- Frames the doorway through which staff enter a food machine. The door stops on it, its seal presses on it, and its lock hooks behind it.
- Datum: the front post's rear face and the top of the rail under the door.
- The rear post's face is at 507 and the head rail's underside at 1,461. All are 304 tubes with 4 mm outer corner radii.
- The seal lands at 2 to 8.5 and 471 to 484 across, and 1,437 to 1,450 up. Below, it lands on the rail.
- The lock's axis is at 452 across, 816 up. Its 20 wide cam bears behind the surround between 477 and 504; the cam's face lies 2.8 behind the posts' outer plane.
- The door's stiffening bars reach up to 1,434 and must meet the surround.
- Load: 70 N from the squeezed seal, at the cam.
- Leave at least 440 clear to step through, with no sill.
- Hosed down daily. 40 a year.

One flat portal does all three jobs in one plane, which three separate strips would have to be aligned for. It is laser-cut from 2 mm 304, like the posts it is welded to.

The opening runs from 16 to 468, so 452 clear, and is open at the bottom. The front leg is 16.5 wide, enough for the seal. The rear leg is 39.5, because seal and cam both need it. The head's edge is at 1,421, so the door's bars overlap it by 13 and stop there.

The outer edges run 0.5 past the posts and head rail, into the tubes' round corners, so the weld has no gap to bridge. The feet run 0.5 past the top of the rail below in the same way: ended level with it, they would leave a gap of 0.5 at the back and a groove 4 wide at the front, just where the seal crosses. They are welded to the rail too, and the weld is dressed flush for the seal.

At the cam, 70 N acts at most 30 from the weld. Spread over some 60 of height, that is about 50 MPa. The upper corners have a 10 radius.

Staff grip the opening's edges and duck under them, and the laser leaves them sharp. They are broken by 0.3 on both faces before the surround is welded in.

The part in FreeCAD (millimetres):

```python
"""Door surround. Welded between the posts and the rails: the side door's stop, its strike, and the land of its seal. Its sides, top and feet reach into the tubes' round corners.
x counts from the cabinet's front, y from the ground, and z outward; the brief's datum lies at x = 556, y = 554."""

import FreeCAD as App
import Part
from FreeCAD import Vector

DEPTH = 1550
SKIRT = 510
SKIN = 1.5
STAND_OFF = 8
EDGE_BREAK = 0.3  # on the cut edges that a hand meets
TUBE = 40
DEEP_TUBE = 60
FRAME_FRONT, FRAME_REAR = SKIN + STAND_OFF, DEPTH - SKIN - STAND_OFF
POST_B, POST_C = 496, 1063  # front faces of the middle posts
SET_BACK = 5  # the front posts and the rails over the windows keep this much further off the glass
POSTS = [(FRAME_FRONT + SET_BACK, DEEP_TUBE), (POST_B, DEEP_TUBE), (POST_C, TUBE), (FRAME_REAR - TUBE, TUBE)]
BAYS = [(a + deep, b) for (a, deep), (b, _) in zip(POSTS, POSTS[1:])]
FRAME_LOW = SKIRT + 4
HEAD_RAIL = 2015
SURROUND = (572, 1024, 1975, 2)


def panel(x0, x1, y0, y1, thickness, radius=0):
    """A rectangular piece between limits, on z = 0."""
    piece = Part.makeBox(x1 - x0, y1 - y0, thickness, Vector(x0, y0, 0))
    if radius:
        corners = [edge for edge in piece.Edges if edge.BoundBox.ZLength > thickness / 2]
        piece = piece.makeFillet(radius, corners)
    return piece


(front, rear, top, thick), more = SURROUND, 0.5

surround = panel(BAYS[1][0] - more, BAYS[1][1] + more, FRAME_LOW + TUBE - more, HEAD_RAIL + more, thick)
surround = surround.cut(panel(front, rear, 0, top, thick, 10))

# the opening's edges, on both faces
opening = [
    edge
    for edge in surround.Edges
    if front - 1 < edge.CenterOfMass.x < rear + 1
    and edge.CenterOfMass.y < top + 1
    and edge.BoundBox.ZLength < thick / 2
]
surround = surround.makeChamfer(EDGE_BREAK, opening)

result = surround
Part.show(result)
```
